- The only support of a small motor pump that weighs about 10 kg.
- Datum: shelf surface, below the motor axis.
- Motor frame: round steel shell, 127 mm across, its axis level and 75 mm above the shelf.
- Shelf: four M6 bolts, 71 mm apart along the pump. Across it the spacing varies from bench to bench, from 100 to 120 mm.
- An M4 earth screw must be reachable from the side.
- Motor torque is below 1 N m; the pipes carry their own weight.
- Damp air with acid fumes.
- 6,000 a year.

The foot has to bridge only 11.5 mm under the frame, yet stand wide enough not to rock. I press it from one sheet of 3 mm DC01, weld it to the frame and paint it. A cast foot would need machining and bolts into a thin shell.

The base is 100 × 154 mm. Two crossed humps rise from it. One runs across the pump, and its 45° flanks meet the frame 45° up each side, so the frame lies in a cradle. The other runs along the pump and supports the frame lengthwise. Sloping sides and rounded corners let the sheet draw.

Four slots, 24 × 8 mm, lie across the pump at 110 mm spacing. They accept bolts from 94 to 126 mm apart. The earth screw has an M4 thread in one 45° flank, where a screwdriver reaches it from the side. The thread and the 9 mm circle under its washer must be masked before painting, because paint there can insulate the earth lead. Rust can do the same, and acid fumes soon rust bare steel, so the installer must coat the joint with petroleum jelly once the lead is screwed tight.

The part in CadQuery (millimetres):

```python
"""Foot."""

import math

import cadquery as cq

AXIS_H = 75
M4 = 4
FRAME_R = 63.5
FOOT_L = 100
FOOT_W = 154
FOOT_T = 3
FOOT_SLOT = (24, 8)
FOOT_SLOT_PITCH = (71, 110)
RIDGE = ((48, 162), (20, 70))  # the foot's two crossed humps: plan at the base and at the top
SADDLE = ((94, 70), (62, 32))
HUMP_BASE, HUMP_TOP, EARTH_H = -6, 40, 17
EARTH_FACE = cq.Plane(
    origin=(0, EARTH_H - HUMP_BASE - RIDGE[0][1] / 2, EARTH_H),
    xDir=(1, 0, 0),
    normal=(0, -1, 1),
)


def hump(base, top, inset):
    """One hump with rounded corners, all its faces moved in by inset."""
    height = HUMP_TOP - HUMP_BASE
    low, high = [], []
    for b, t in zip(base, top):
        slope = (b - t) / 2 / height
        lean = math.hypot(1, slope)
        low.append(b - 2 * inset * (lean + slope))
        high.append(t - 2 * inset * (lean - slope))
    (length, width), (top_l, top_w) = low, high
    return (
        cq.Workplane("XZ", origin=(0, 0, (HUMP_BASE + HUMP_TOP) / 2))
        .wedge(
            length,
            height - 2 * inset,
            width,
            (length - top_l) / 2,
            (width - top_w) / 2,
            (length + top_l) / 2,
            (width + top_w) / 2,
        )
        .edges("not (<Z or >Z)")
        .fillet(8 - inset)
    )


def foot_form(inset=0):
    """All that lies under the foot's upper skin, or inset from it."""
    frame = cq.Workplane("YZ", origin=(0, 0, AXIS_H)).cylinder(2 * FOOT_L, FRAME_R + inset)
    ground = (
        cq.Workplane(origin=(0, 0, FOOT_T - inset))
        .rect(FOOT_L + 60, FOOT_W + 60)
        .extrude(inset - 20)
    )
    return (
        hump(*RIDGE, inset)
        .union(hump(*SADDLE, inset))
        # the four inner corners of the cross
        .edges(cq.selectors.BoxSelector((-20, -30, 10), (20, 30, 25)))
        .fillet(5 + inset)
        .cut(frame)
        # the rim of the saddle that the frame rests in
        .faces("%CYLINDER")
        .sort(lambda f: f.Area())[-1]
        .edges()
        .fillet(6 - inset)
        .union(ground)
        # the line where the humps rise from the plate
        .faces("|Z")
        .faces(">Z")
        .map(lambda f: f.innerWires()[0])
        .edges()
        .fillet(3 + inset)
    )


foot = (
    cq.Workplane()
    .rect(FOOT_L, FOOT_W)
    .extrude(HUMP_TOP)
    .edges("|Z")
    .fillet(13)
    .rarray(*FOOT_SLOT_PITCH, 2, 2)
    .slot2D(*FOOT_SLOT, 90)
    .cutThruAll()
    .intersect(foot_form())
    .cut(foot_form(FOOT_T))
    .cut(cq.Workplane(EARTH_FACE).cylinder(3 * FOOT_T, M4 / 2))
)

result = foot
```
